House the drive and electrics of a bedside therapy device. Datum: x rearward from the front face, y from the middle, z from the table.

- Base plate: z 3–9, 220 wide, to x 270.5; M3 threads in its side edges at x 34 and 212, z 6. A 208 wide nose continues forward under the front wall.
- Carriage through the front: 130 wide, z 21.5–31. A brush strip on the base plate, just as wide, fills the gap under it.
- Rear panel: 107 wide, up to z 96.5, centred on y 28.
- Stop switch on top at (25, −53): 22 mm, keyed. Patient's socket in the rear: 12 mm, at y −88, z 35.
- Downward plug: flange top at z 123, screws at x 180, y −81 and −35.
- Contents reach y ±106, and y 108.4 at the screw heads at x 70, 150, 173 and 243. A channel crosses at x 160–200: its two 2 mm edges reach z 125, and between them, the plug aside, nothing passes z 119.

Two 4 mm stop leads run to the plug and must not sag. An arm support closes to 25 mm from the front face, so nothing may project there. Wiped daily; 20 a year.

With 20 a year and clips, bosses and ribs all inside, I print the cover in nylon powder, open side up, then fill and paint it for wiping. A mould would need slides for the clips and never earn its keep.

The walls are 4 mm, stiffened by three 3 mm ribs that run up the sides and across the roof. Outside it measures 275 × 230 mm. The roof is a shallow wave with a hump, and the front is recessed above z 70.

The carriage's opening has 1.5 mm of play at the sides and above. The side walls stand 1 mm off the base's edges; a pad behind each of the four screws closes that gap, with a sloped lead-in so the cover drops on easily.

The roof is curved, so the stop switch gets a flat round seat, 31 mm across, with a keyway against twisting. The leads snap into clips of 4.2 mm bore through a 3.2 mm mouth. Two bosses hold the plug.

The model, in CadQuery:

```python
"""Cover."""

import cadquery as cq

UP = (0, 0, 1)
REAR = (1, 0, 0)
FAR = (0, 1, 0)
NEAR = (0, -1, 0)
ON, UNDER = (True, True, False), (True, True, True)
FOOT_H = 3
BASE_T = 6
BASE_W = 220
NOSE_W = 208
DECK = FOOT_H + BASE_T
EDGE_Z = FOOT_H + BASE_T / 2
SKIM = 0.5
SEAT_Z = DECK - SKIM
COVER_L, COVER_W, WALL, CORNER_R, EDGE_R = 275, 230, 4, 6, 4
SIDE_LINE = [(-6, 121, 0.85), (30, 121, 0.85), (65, 124, 0.9), (100, 130, 1), (135, 135, 1), (170, 137, 1), (205, 136, 1), (240, 133, 1), (281, 126, 1)]
CROWN = [(-120, -1), (-97, 6), (-70, 12), (-45, 14), (-4, 8), (36, 0), (76, -2), (120, 0)]
RECESS = [(-3, -52), (10, -17), (21, 10), (30, 40), (34, 62)]
EAR_X = 9
RECESS_FLOOR = 70
NOTCH_X = (34, 212)
RIB_X = (52, 130, 235)
SLOT_PLAY = 1.5
LEAD_Y, CLIP_W, CLIP_T, CLIP_BORE, CLIP_MOUTH = -58, 8, 4, 4.2, 3.2  # the stop leads snap into clips along the roof and the rear wall
ROOF_CLIPS = [(x, LEAD_Y, z) for x, z in ((72, 119), (108, 125), (145, 130), (222, 130))]
WALL_CLIPS = [(COVER_L - WALL - 6, -70, z) for z in (84, 106)]
OPENING_Y, OPENING_W, OPENING_TOP = 28, 108, 97
STOP_AT = (25, -53, 133)
STOP_SEAT = 31
STOP_HOLE, STOP_KEYWAY = 22.3, (12.95, 3.2)  # IEC 60947-5-1
SOCKET_AT, SOCKET_HOLE = (COVER_L, -88, 35), 12.2
BLOCK_H = 13
CARRIAGE_Z = SEAT_Z + BLOCK_H
CARRIAGE_T = 10 - SKIM
CARRIAGE_W = 130
CARRIAGE_TOP = CARRIAGE_Z + CARRIAGE_T
PLATE_Y = 106
PLATE_TOP = 114
BRACE_X = 180
DOCK_AT = (BRACE_X, LEAD_Y)
DOCK_FLANGE = 3
PLUG_PITCH = 46
PLUG_Z = PLATE_TOP + 6
PLUG_SCREWS = [(DOCK_AT[0], DOCK_AT[1] + y * PLUG_PITCH / 2) for y in (-1, 1)]


def housing(inset):
    """The housing as one solid; with an inset, the room inside it."""
    sections = [
        cq.Workplane("YZ", origin=(x, 0, 0))
        .spline([(y, z + share * rise - inset) for y, rise in CROWN])
        .lineTo(CROWN[-1][0], -5)
        .lineTo(CROWN[0][0], -5)
        .close()
        .val()
        for x, z, share in SIDE_LINE
    ]
    roof = cq.Workplane(obj=cq.Solid.makeLoft(sections))

    ear_y = RECESS[-1][1] + inset
    recess = (
        cq.Workplane("XY", origin=(0, 0, RECESS_FLOOR - inset))
        .spline([(x + inset, y) for x, y in RECESS[:-1]] + [(RECESS[-1][0] + inset, ear_y)])
        .lineTo(EAR_X + inset, ear_y)
        .lineTo(EAR_X + inset, COVER_W)
        .lineTo(-10, COVER_W)
        .lineTo(-10, RECESS[0][1])
        .close()
        .extrude(100)
    )
    if not inset:
        recess = recess.edges(cq.selectors.NearestToPointSelector((EAR_X, ear_y, RECESS_FLOOR + 50))).fillet(CORNER_R)

    body = (
        cq.Workplane("XY", origin=(COVER_L / 2, 0, FOOT_H - inset / 2))
        .rect(COVER_L - 2 * inset, COVER_W - 2 * inset)
        .extrude(170)
        .edges("|Z")
        .fillet(CORNER_R - inset)
        .intersect(roof)
        .cut(recess)
    )
    if not inset:
        body = (
            body.edges("|Z")
            .edges(cq.selectors.NearestToPointSelector((EAR_X, COVER_W / 2, 100)))
            .fillet(CORNER_R)
        )
        body = body.faces(">Z").edges().fillet(EDGE_R)
    return body


def make_ribs():
    """The ribs, with the leads' clips and the bosses of their plug."""
    ribs = cq.Workplane("XY")
    for x in RIB_X:
        side = min(SIDE_LINE, key=lambda row: abs(row[0] - x))[1]
        foot = cq.Workplane("XY", origin=(x, 0, DECK))
        rib = (
            foot.box(3, COVER_W, 160, centered=ON)
            .cut(foot.box(3, 2 * (PLATE_Y + 2.5), side - 12 - DECK, centered=ON))
            .cut(cq.Workplane("YZ", origin=(x - 1.5, -45, side - 13)).ellipse(55, 14).extrude(3))
        )
        ribs = ribs.union(rib)

    clip = (
        cq.Sketch()
        .push([(0, 15 - 0.75 * CLIP_BORE)])
        .rect(CLIP_W, 30)
        .reset()
        .push([(0, 0)])
        .circle(CLIP_BORE / 2, mode="s")
        .reset()
        .push([(0, -CLIP_BORE / 2)])
        .rect(CLIP_MOUTH, CLIP_BORE, mode="s")
        .reset()
    )
    planes = [cq.Plane(at, FAR, REAR) for at in ROOF_CLIPS] + [cq.Plane(at, NEAR, UP) for at in WALL_CLIPS]
    for plane in planes:
        ribs = ribs.union(cq.Workplane(plane).workplane(offset=-CLIP_T / 2).placeSketch(clip).extrude(CLIP_T))

    screws = cq.Workplane("XY", origin=(0, 0, PLUG_Z + DOCK_FLANGE)).pushPoints(PLUG_SCREWS)
    ribs = ribs.union(screws.circle(4).extrude(40))
    screws = cq.Workplane("XY", origin=(0, 0, PLUG_Z + DOCK_FLANGE)).pushPoints(PLUG_SCREWS)
    return ribs.cut(screws.circle(1.15).extrude(9))


def make_cover():
    skin, room, rib_room = housing(0), housing(WALL), housing(WALL - 1)
    cover = skin.cut(room).union(make_ribs().intersect(rib_room))

    # The front wall stands on the base plate, and the carriage passes through it
    cover = cover.cut(cq.Workplane("XY").box(3 * WALL, NOSE_W + 1, 2 * DECK, centered=UNDER))
    cover = cover.cut(
        cq.Workplane("XY", origin=(0, 0, DECK))
        .box(3 * WALL, CARRIAGE_W + 2 * SLOT_PLAY, CARRIAGE_TOP + SLOT_PLAY - DECK, centered=ON)
    )

    # Notches in the lower edge for the screws' heads; behind each, a pad with a lead-in bears on the base plate
    for side in (-1, 1):
        for x in NOTCH_X:
            pad = (
                cq.Workplane("YZ", origin=(x - 7, 0, 0))
                .polyline([(side * (BASE_W / 2 + y), FOOT_H + z) for y, z in ((0, 0), (0.8, -1), (3, -1), (3, 10), (0, 10))])
                .close()
                .extrude(14)
            )
            notch = (
                cq.Workplane("XZ", origin=(x, side * COVER_W / 2, EDGE_Z - 4))
                .slot2D(8 + 6.6, 6.6, 90)
                .extrude(side * 2)
            )
            hole = (
                cq.Workplane("XZ", origin=(x, side * COVER_W / 2, EDGE_Z))
                .circle(1.9)
                .extrude(side * (WALL + 2))
            )
            cover = cover.union(pad).cut(notch).cut(hole)

    # Opening for the rear panel
    cover = cover.cut(
        cq.Workplane("YZ", origin=(COVER_L, OPENING_Y, 0))
        .rect(OPENING_W, 2 * OPENING_TOP)
        .extrude(-WALL)
        .edges("|X")
        .fillet(2)
    )

    # Flat seat for the stop button, and the hole for the hand switch's socket
    x, y, z = STOP_AT
    cover = cover.union(cq.Workplane("XY", origin=STOP_AT).circle(STOP_SEAT / 2).extrude(-(WALL + 2)))
    cover = cover.cut(cq.Workplane("XY", origin=STOP_AT).circle(STOP_SEAT / 2).extrude(10))
    cover = cover.cut(cq.Workplane("XY", origin=(x, y, z - 10)).circle(STOP_HOLE / 2).extrude(20))
    cover = cover.cut(cq.Workplane("XY", origin=STOP_AT).box(*STOP_KEYWAY, 20, centered=(False, True, True)))
    return cover.cut(
        cq.Workplane("YZ", origin=SOCKET_AT)
        .workplane(offset=-1.5 * WALL)
        .circle(SOCKET_HOLE / 2)
        .extrude(3 * WALL)
    )


result = make_cover()
```
